- Guides the magnetic field of two track cables through a coil, so that a vehicle draws power without contact. The current is at 10 kHz.
- Datum: the track's middle, and a level 65 mm under the running face.
- The cables are 10 mm thick, 60 mm to the side, and 15 mm above and below that level.
- Cores stand in a row on each side of an aluminium spine. Its side face is 20 mm from the middle, 68 mm high and 212 mm long.
- One coil serves a whole row. Its former lies between spine and cables, has an opening 12.4 mm high, reaches 22.2 mm above and below the level and is 19 mm deep.
- Cables need at least 2.5 mm of air above and below, and free depth to wander sideways.
- Clean room, 20 to 25 °C.
- 4200 a year, at seven in a row.

At 10 kHz solid steel would heat up with eddy currents, so the core is manganese-zinc ferrite, pressed to shape and fired. An E section suits the task: the cables lie in its two slots and the coil goes round the middle leg.

Ferrite shrinks in firing and is brittle, so a single 210 mm bar would risk warping and cracks. Seven pieces of 29.5 mm stand at a 30 mm pitch instead.

The middle leg is 12 mm thick and fits the former with 0.2 mm to spare on each side. Its flux divides between the outer legs, which would need 6 mm each; they have 7 mm, and the back 8 mm. The slots are 17 mm high. That leaves 4 mm between a cable and the middle leg, and 3 mm to the outer leg.

The legs are 48 mm long. Beyond the 19 mm former, 29 mm stays open for a cable to wander.

CAD program (build123d, mm):

```python
"""Pickup core."""

import math
from functools import cache
from build123d import *

PICKUP_SPINE = (40, 68)
CORE_W = 30
CORE_Y = 76
CORE_BACK = PICKUP_SPINE[0] / 2 + 8


def both(value, about=0):
    return (about - value, about + value)


ALONG = {"x": (1, 0, 0), "y": (0, 1, 0), "z": (0, 0, 1)}


def across(axis, at):
    return {"x": Plane.YZ.offset(at), "y": Plane.XZ.offset(-at), "z": Plane.XY.offset(at)}[axis]


def outline(*corners):
    """A sketch through corners (u, v); (u, v, radius) is rounded, and (u, v, -size) chamfered."""
    points, ends = [Vector(c[0], c[1]) for c in corners], []
    for k, corner in enumerate(corners):
        p, radius = points[k], corner[2] if len(corner) > 2 else 0
        a, b = (points[k - 1] - p).normalized(), (points[(k + 1) % len(points)] - p).normalized()
        half = math.radians(a.get_angle(b)) / 2
        if radius > 0:
            ends.append((p + a * (radius / math.tan(half)), p + (a + b).normalized() * (radius / math.sin(half) - radius), p + b * (radius / math.tan(half))))
        else:
            ends += [(p - a * radius,), (p - b * radius,)]
    edges = []
    for here, there in zip(ends, ends[1:] + ends[:1]):
        if len(here) == 3:
            edges.append(Edge.make_three_point_arc(*here))
        if (there[0] - here[-1]).length > 1e-6:
            edges.append(Edge.make_line(here[-1], there[0]))
    face = Face(Wire(edges))
    return face if face.normal_at().Z > 0 else -face


def about_u(*half):
    """An outline that is symmetric about its first axis."""
    return outline(*half, *[(c[0], -c[1], *c[2:]) for c in reversed(half)])


def pad(sketch, axis, span, mode=Mode.ADD):
    """Extrudes a sketch over a span of the axis."""
    extrude(across(axis, min(span)) * sketch, amount=abs(span[1] - span[0]), dir=ALONG[axis], mode=mode)


@cache
def make_pickup_core():
    back = PICKUP_SPINE[0] / 2
    with BuildPart() as core:
        pad(about_u((back, 30), (CORE_Y, 30), (CORE_Y, 23), (CORE_BACK, 23, 1), (CORE_BACK, 6, 0.5), (CORE_Y, 6)), "x", both(CORE_W / 2 - 0.25))
    return core.part


result = make_pickup_core()
```
